Needed: 800 a year of a part that leads wires through the middle of a robot joint and turns the encoder's output ring with the joint. Distances are along the axis from the gear's output face; the encoder lies on the plus side.

- Front: the output flange has a 20 mm bore from −0.2 to −10 mm. A plastic collar fills its last millimetre, from −9 mm.
- Rear: the encoder ring, bore 20 mm, sits between 127 and 135 mm. Two M3 set screws in it press on this part.
- A rubber grommet begins at 135.6 mm and must not be touched.
- Between them a motor shaft with a 21.5 mm bore spins round this part at up to 2,500 rpm, without contact.
- Loose wires twist inside by 175° each way and need at least 15 mm of free bore.
- Torque is only the encoder bearing's drag.

The part needs a straight, thin, accurate cylinder and hardly any strength. Drawn 304 tube already has the form; it is faced, chamfered and ground outside. Stainless steel needs no coating that would spoil the fit, and on a thin wall it takes the set screws' points better than aluminium.

The outside is 19.96 mm, a sliding fit in the encoder ring and a close glue fit in the flange. Inside the motor shaft that leaves 10.75 − 9.98 = 0.77 mm all round. The bond must therefore cure with the far end held true.

The bore is 18 mm, so the wires lie loose. The length is 144.1 mm: it starts at −9 mm against the plastic collar, which it shuts in, and ends 0.5 mm short of the grommet. About 8.8 mm lies in the flange for the bond. Chamfers of 0.4 mm help both ends in.

CAD program (build123d, mm):

```python
"""Large cable tube. z = 0 lies 3 mm to the plus side of the gear's output face, so the tube runs from z = -12 to 132.1."""

import functools
from dataclasses import dataclass
from build123d import *

SLIP, PILOT_PLAY = 0.04, 0.02  # come off the diameter of a sliding seat, and of a pilot or spigot (H7/g6)
BOND = 0.1  # glue gap, on the diameter
BEARING_GRIP = 0.01  # a journal is at most this much over its bearing's bore (k5)
END_GAP = 0.5  # along the axis, where the tolerances of a whole joint add up


@dataclass(frozen=True)
class Reducer:  # hollow strain wave unit with crossed roller output bearing
    size: int
    flange_d: float
    flange_t: float
    pcd: float
    screw: tuple
    body_d: float
    depth: float  # seat to the end of the body
    out_z: float  # seat to the output face
    in_z: float  # seat to the input face
    bore: float
    shaft_d: float
    out_d: float
    out_pcd: float
    out_n: int
    out_screw: tuple
    in_d: float
    in_pcd: float
    rated: float
    peak: float
    grams: tuple  # housing, output, input


@dataclass(frozen=True)
class Motor:  # frameless, 48 V
    d: float
    stack: float
    length: float  # over the end windings
    gap_d: float
    bore: float
    rim: float
    torque: float
    amps: float  # at the most torque that the joint holds without end
    grams: tuple  # stack with the copper in its slots, end windings, rotor


@dataclass(frozen=True)
class Brake:  # slim spring-applied disc brake
    d: float
    length: float
    pcd: float
    grip: float  # under the screw heads
    screw: int
    torque: float
    watts: float
    grams: tuple  # body, disc


@dataclass(frozen=True)
class Drive:  # board, encoders and retaining plate under a cap
    name: str
    board_d: float
    hole_d: float
    post_r: float  # standoffs of board and plate
    plate_post: int  # board to plate
    cap_post_r: float
    plug_r: float
    ring_d: float  # output encoder ring
    reader_d: float
    reader_bore: float
    encoder_grams: tuple  # reader, motor ring, output ring
    grommet_d: float
    bus_nets: tuple  # of both bus plugs, from pin 1 on
    wire: str  # motor leads

    def plug(self, ref):
        return self.plug_r + PLUGS[ref][0], PLUGS[ref][1]


@dataclass(frozen=True)
class Size:
    name: str
    d: float
    length: float  # output end to the top of the cap
    branch_z: float
    branch_x: float
    seam: float
    cap_depth: tuple  # at the branch, and opposite
    cap_edge: float
    collar: tuple  # diameter and end of its land, end of its cone
    link_d: float  # the tube that a collar of this size takes
    wall: float
    spigot_d: float
    coupling_n: int
    coupling_screw: tuple
    coupling_z: float
    collar_pins: tuple  # lengths of the key pin and of the three others
    seat: float  # depth of the reducer's seat
    ring: float  # thickness of that seat
    web: float  # output flange under its screw heads
    rear_wall: float
    carrier_t: float
    carrier_screw_r: float
    bearing: tuple  # number, bore, outside, width, inner ring's outside
    wave: tuple  # strip and free height of the wave washer that preloads it
    tube_d: float  # cable tube
    board_post: int
    leads: tuple  # free lengths: motor, brake, encoder
    bus: tuple  # free lengths to the plugs: from the grommet, from the tie
    bundle: float  # the wires in the shaft together
    reducer: Reducer
    motor: Motor
    brake: Brake
    drive: Drive

    r = property(lambda j: j.d / 2)
    branch_r = property(lambda j: j.r - 0.5)
    neck_r = property(lambda j: j.r - BAND_T)
    mouth_r = property(lambda j: j.r - SKIRT)
    throat_r = property(lambda j: j.spigot_d / 2 - SHOULDER)
    neck_z = property(lambda j: -j.seam - TRIM_W)
    spigot_r = property(lambda j: (j.spigot_d - PILOT_PLAY) / 2)
    out_face = property(lambda j: j.seat - j.reducer.out_z)
    in_face = property(lambda j: j.seat + j.reducer.in_z)
    hub_end = property(lambda j: min(-SPIGOT, j.out_face - 7))
    tie_r = property(lambda j: j.tube_d / 2 + 4)
    bulkhead = property(lambda j: j.seat + j.reducer.depth + 1.5)
    stator_r = property(lambda j: (j.motor.d + BOND) / 2)
    barrel_r = property(lambda j: j.motor.d / 2 + 4)
    rotor_z = property(lambda j: j.in_face + 1.5)
    stack_z = property(lambda j: j.rotor_z + MAGNET_OVERHANG)
    stack_end = property(lambda j: j.stack_z + j.motor.stack)
    winding_end = property(lambda j: j.stack_end + (j.motor.length - j.motor.stack) / 2)
    lead_r = property(lambda j: round((j.motor.d + j.motor.gap_d) / 2 - 1) / 2)
    wall_z = property(lambda j: j.winding_end + 1)
    carrier_z = property(lambda j: j.wall_z + j.rear_wall)
    carrier_top = property(lambda j: j.carrier_z + j.carrier_t)
    carrier_r = property(lambda j: j.drive.post_r + SINK_W / 2)
    journal_d = property(lambda j: j.bearing[1] + BEARING_GRIP)
    pilot_d = property(lambda j: j.bearing[2] + 6)
    brake_z = property(lambda j: j.carrier_top - 2.5)
    board_z = property(lambda j: j.carrier_top + j.board_post)
    pad_z = property(lambda j: j.board_z - PAD_FITTED)
    board_top = property(lambda j: j.board_z + BOARD_T)
    plate_z = property(lambda j: j.board_top + j.drive.plate_post)
    plate_top = property(lambda j: j.plate_z + PLATE_T)
    ring_z = property(lambda j: j.plate_z - READER_T - ENCODER_GAP - RING_T)
    shaft_end = property(lambda j: j.ring_z - END_GAP)
    tube_end = property(lambda j: j.plate_z - GROMMET_LIP - END_GAP)
    register_r = property(lambda j: j.r - RIM_W)
    register_z = property(lambda j: j.length - j.cap_depth[1] - 2)
    disc_r = property(lambda j: round(0.28 * j.d))
    flats = property(lambda j: j.bearing[1] - 1.2)


MOTOR_RAIL, CONTROL_RAIL, WRIST_RAIL = "+48V", "+48V_CTL", "+48V_WRIST"
ARM_DRIVE = Drive("Arm", board_d=92, hole_d=33, post_r=41, plate_post=15, cap_post_r=26, plug_r=34, ring_d=32, reader_d=46, reader_bore=24,
                  encoder_grams=(20, 17, 7), grommet_d=19, wire="AWG16",
                  bus_nets=(MOTOR_RAIL, MOTOR_RAIL, CONTROL_RAIL, "CANH", "GND", "GND", WRIST_RAIL, "CANL"))
LARGE = Size("Large", d=120, length=153, branch_z=82, branch_x=72, seam=12, cap_depth=(12, 60), cap_edge=7, collar=(112, 3, 18), link_d=80,
             wall=4.5, spigot_d=108, coupling_n=16, coupling_screw=(4, 10), coupling_z=-7, collar_pins=(20, 16), seat=18, ring=9, web=6, rear_wall=6,
             carrier_t=7.5, carrier_screw_r=39.5, bearing=(6805, 25, 37, 7, 28.8), wave=(0.4, 2.8), tube_d=20, board_post=19,
             leads=(95, 50, 35), bus=(45, 46), bundle=4.5, drive=ARM_DRIVE,
             reducer=Reducer(25, flange_d=115, flange_t=9, pcd=102, screw=(4, 16), body_d=90, depth=27.5, out_z=21, in_z=33.5, bore=29, shaft_d=35,
                             out_d=76, out_pcd=57, out_n=12, out_screw=(4, 12), in_d=42, in_pcd=35.5, rated=87, peak=204, grams=(1428, 420, 200)),
             motor=Motor(85, stack=23, length=34, gap_d=63, bore=51, rim=2.2, torque=2.4, amps=14.2, grams=(400, 140, 190)),
             brake=Brake(72, length=18, pcd=65, grip=11.5, screw=16, torque=2.5, watts=8, grams=(340, 24)))
MAGNET_OVERHANG = 2
SKIRT = 2.3
SPIGOT = 14
SHOULDER = 3
BAND_T = 2
TRIM_W = 2.5
TUBE_WALL, TUBE_LIP, LINER_T = 1, 1, 1  # cable tube, the flange's lip, and the liner that is shut in between them
BOARD_T = 1.6
PLATE_T = 3
SINK_W = 8
PAD_FITTED = 1.2
READER_T, RING_T, ENCODER_GAP = 5, 4.2, 0.5  # dual encoder
GROMMET_LIP = 1
PLUGS = {"J1": (2, -32), "J2": (2, -65), "J3": (-2.5, 158), "J4": (4, 230), "J5": (0, 184)}  # branch, tube, motor, brake, encoder: out from plug_r, angle
RIM_W = 3.5  # the housing's wall where it is bored to centre the cap


def section(points, plane=Plane.XZ):
    """Half section of a round piece, from corners (r, z) or (r, z, fillet)."""
    corners = list(dict.fromkeys(p[:2] for p in points))
    with BuildSketch(plane) as half:
        with BuildLine():
            Polyline(corners, close=True)
        make_face()
        for r, z, radius in (p for p in points if len(p) == 3):
            fillet(half.vertices().sort_by_distance((r, z, 0))[0], radius)
    return half.sketch


def spin(points, place=Location(), mode=Mode.ADD):
    """Revolves a half section about the z axis of a place, in the open BuildPart."""
    at = Plane(place)
    revolve(section(points, Plane(at.origin, x_dir=at.x_dir, z_dir=-at.y_dir)), Axis(at.origin, at.z_dir), mode=mode)


def turned(points):
    with BuildPart() as piece:
        spin(points)
    return piece.part


def cable_tube_profile(j, stock=0):
    outer, inner, z0, z1 = (j.tube_d - SLIP) / 2 + stock, j.tube_d / 2 - TUBE_WALL, j.hub_end + TUBE_LIP + LINER_T, j.tube_end
    return [(inner, z0), (outer - 0.4, z0), (outer, z0 + 0.4), (outer, z1 - 0.4), (outer - 0.4, z1), (inner, z1)]


@functools.cache
def make_cable_tube(j):
    return turned(cable_tube_profile(j))


result = make_cable_tube(LARGE)
```
